The upper arm of an industrial robot turns between two ears, with its drive in one ear. This part carries the arm in the other ear and lets a 17 mm cable bundle through, which moves about as the joint turns by 240°. From the ear's outer face, the ear is 14 mm thick, with a 104 mm bore and six M6 threads on a 119 mm circle. In the arm, a lip seal for a 100 mm shaft lies at 17 to 29 mm, and a ball bearing of 100 mm bore at 29 to 42 mm. The part goes in from outside, last of all. It bears about 1.2 kN in use, and 35 kN for an instant if the arm hits its stop. 400 a year.

Since the drive on the other side already fixes the axis, a tight spigot here would force the joint. I give the 103.5 mm spigot 0.5 mm of play in the ear. The part finds its place in the bearing, and then the flange is screwed tight. Six M6 screws at about 10 kN hold 6 x 10 x 0.15 = 9 kN by friction. A hit on the stop makes the part slip by about 0.25 mm, until the spigot bears on the ear, and it must then be centred again.

It is turned from C45 tube, and the 99.98 mm seat for bearing and seal is ground. The seat runs to 43 mm, 1 mm past the bearing. The 86 mm bore leaves the cables room and a 7 mm wall. Under 35 kN, 21.5 mm from the seat's root, the wall bends with 35,000 x 21.5 / 44,500 = 17 MPa. Both mouths have smooth 4 mm radii. A 4 mm chamfer takes up the same room, but ends in two edges of 135°, on which the moving cables can chafe.

The model, in build123d:

```python
"""Trunnion."""

import math
from collections import namedtuple
from functools import cache
from build123d import *

Bolts = namedtuple("Bolts", "points m length grip kind", defaults=["ISO4762"])
CLEAR = {3: 3.4, 4: 4.5, 5: 5.5, 6: 6.6, 8: 9, 10: 11, 12: 13, 16: 18}
LEAD = 0.5  # lead-in of seats and spigots
SLIP = 0.02
FLOAT = 0.5  # play of what finds its place by a bearing


def polar(r, angle, x=0, y=0):
    return x + r * math.cos(math.radians(angle)), y + r * math.sin(math.radians(angle))


def ring(d, count, start=0):
    return tuple(polar(d / 2, start + 360 * k / count) for k in range(count))


TRUNNION_D = 104
TRUNNION_FLANGE = 134
TRUNNION_BORE, MOUTH_R = 86, 4  # both mouths are rounded, as the cables move on them
TRUNNION = [(TRUNNION_BORE, -6), (TRUNNION_FLANGE, -6, LEAD), (TRUNNION_FLANGE, 0), (TRUNNION_D - FLOAT, 0), (TRUNNION_D - FLOAT, 14, LEAD), (100 - SLIP, 14), (100 - SLIP, 43, 1), (TRUNNION_BORE, 43)]
TRUNNION_BOLTS = Bolts(ring(119, 6, 30), 6, 20, 6)


def face(at, way, across):
    """A place whose z is the outward way of a face."""
    return Plane(at, x_dir=across, z_dir=way).location


def up(z, x=0, y=0):
    return Pos(x, y, z)


def down(z, x=0, y=0):
    return face((x, y, z), (0, 0, -1), (1, 0, 0))


BELOW = (Align.CENTER, Align.CENTER, Align.MAX)
CUT = Mode.SUBTRACT


def spots(place, points):
    return Locations(*(place * Pos(x, y) for x, y in points))


def holes(place, points, d, depth):
    with spots(place, points):
        Cylinder(d / 2, depth, align=BELOW, mode=CUT)


def drilled(place, bolts, pocket=0, deep=0):
    """Clearance holes above a joint face, with pockets for the heads."""
    holes(place * up(bolts.grip), bolts.points, CLEAR[bolts.m], bolts.grip)
    if pocket:
        holes(place * up(bolts.grip + deep), bolts.points, pocket, deep)


def contour(profile):
    """The corners (radius, height) of a turned outline, with its chamfers."""
    points, out = [Vector(p[0] / 2, p[1]) for p in profile], []
    for k, (p, row) in enumerate(zip(points, profile)):
        sides = points[k - 1], points[(k + 1) % len(points)]
        out += [p + (q - p).normalized() * row[2] for q in sides] if len(row) > 2 else [p]
    return [(p.X, p.Y) for p in out]


def turned(profile, mode=Mode.ADD):
    with BuildSketch(Plane.XZ) as half:
        Polygon(*contour(profile), align=None)
    revolve(half.sketch, Axis.Z, mode=mode)


def flanged(profile, bolts=None, z=0):
    """A turned piece with one ring of clearance holes under height z."""
    with BuildPart() as piece:
        turned(profile)
        if bolts:
            drilled(down(z), bolts)
    return piece.part


@cache
def make_trunnion():
    with BuildPart() as trunnion:
        add(flanged(TRUNNION, TRUNNION_BOLTS))
        fillet([edge for edge in trunnion.edges().filter_by(GeomType.CIRCLE) if abs(edge.radius - TRUNNION_BORE / 2) < 0.1], MOUTH_R)
    return trunnion.part


result = make_trunnion()
```
